Design the piece that holds two wheels at the front end of a sliding steel tube. The tube is the adjustable lever of an exercise bench, and the wheels carry the user.

Datum: the tube's front end, on its axis.
- Tube: 38.1 mm square, closed by a 6.35 mm end plate that reaches from 25 mm below the axis to 19 mm above. The plate's width can be cut to suit.
- Wheels: two, 100 mm in diameter, on one M8 bolt 58 mm forward and 32.6 mm below the axis. Wheels and washers stack to 52.8 mm.
- A hand knob stands on top, 34 mm forward, on an M8 screw.
- With the tube pushed right in, the outer tube's upper lip comes to 28 mm behind the datum. A plate 47.6 mm wide, 24 to 32 mm below the axis, comes to 1 mm behind it.
- Load: 3.2 kN on both wheels. The tube leans up to 54°, wheels down.
- 20,000 a year.

On a single arm between the wheels the bolt would overhang on both sides, so the pair sits inside a U of sheet with a cheek at each end of the bolt. It is pierced and bent in a die from 3.04 mm S355.

The U is 59.4 mm wide outside and 53.3 mm inside: the 52.8 mm stack plus 0.5 mm, which the bolt draws up. This also clears the 47.6 mm plate that comes in underneath. The web lies on top of the tube and laps it by 21 mm for welding, which stops 7 mm short of the outer tube's lip. The end plate is welded between the cheeks and ties them together.

Each cheek takes 1.6 kN: 1600 / (8 × 3.04) = 66 MPa under the bolt. The cheeks are 80 mm deep at the front. Their lower front corner stays about 30 mm from the axle, well inside the wheel's 50 mm radius, so it cannot touch the ground as the tube leans. An 8.5 mm hole in the web takes the knob's screw.

The model, in CadQuery:

```python
"""Fork. The tube's front end is at x = -173 and forward is -x; z = 0 is the web's top, 22.09 mm above the tube's axis."""

import cadquery as cq

INCH = 25.4
SHEET = 3.04
PLATE = 4.76
BASE_TUBE = (0.625 * INCH, 2 * INCH, 2.1, 3)
EXTENSION_TUBE = (1.5 * INCH, 1.5 * INCH, 4.8, 6)
STAB_Z = 37
BASE_Z = STAB_Z - BASE_TUBE[1] / 2
TRACK_Z = BASE_Z + PLATE
LEG_Z = 99
WHEEL_X = -231
WHEEL_D = 100
WHEEL_Z = TRACK_Z + WHEEL_D / 2 - LEG_Z
FORK_W = 59.4
FORK_X = (-262, -152)
KNOB_X = -207
FORK_TOP = EXTENSION_TUBE[1] / 2 + SHEET


def bend_radius(t):
    return t if t < PLATE else 1.25 * t


def bar(width, top, radius):
    """A long bar along x, its two upper edges rounded."""
    return (
        cq.Workplane("YZ")
        .center(0, top - 50)
        .rect(width, 100)
        .extrude(-300)
        .edges("|X and >Z")
        .fillet(radius)
    )


def channel(cheek, width, t):
    """A U of sheet: its web lies under z = 0, its cheeks hang down in the shape of the cheek solid."""
    u = bar(width, 0, bend_radius(t) + t).cut(bar(width - 2 * t, -t, bend_radius(t)))
    return u.intersect(cheek)


front, rear = FORK_X
# a third number rounds that corner
corners = [
    (front, 0),
    (rear, 0),
    (rear, -7),
    (rear + 10, -60, 6),
    (rear - 27, -60, 4),
    (rear - 38, -80, 6),
    (front + 13, -80, 12),
    (front, -7),
]
cheek = (
    cq.Workplane("XZ")
    .polyline([c[:2] for c in corners])
    .close()
    .moveTo(WHEEL_X, WHEEL_Z - FORK_TOP)
    .circle(8.2 / 2)
    .extrude(FORK_W, both=True)
)
for x, z, radius in (c for c in corners if len(c) == 3):
    cheek = cheek.edges(cq.selectors.NearestToPointSelector((x, 0, z))).fillet(radius)

knob_hole = cq.Workplane("XY", origin=(KNOB_X, 0, 0)).circle(8.5 / 2).extrude(-SHEET)

result = channel(cheek, FORK_W, SHEET).cut(knob_hole)
```
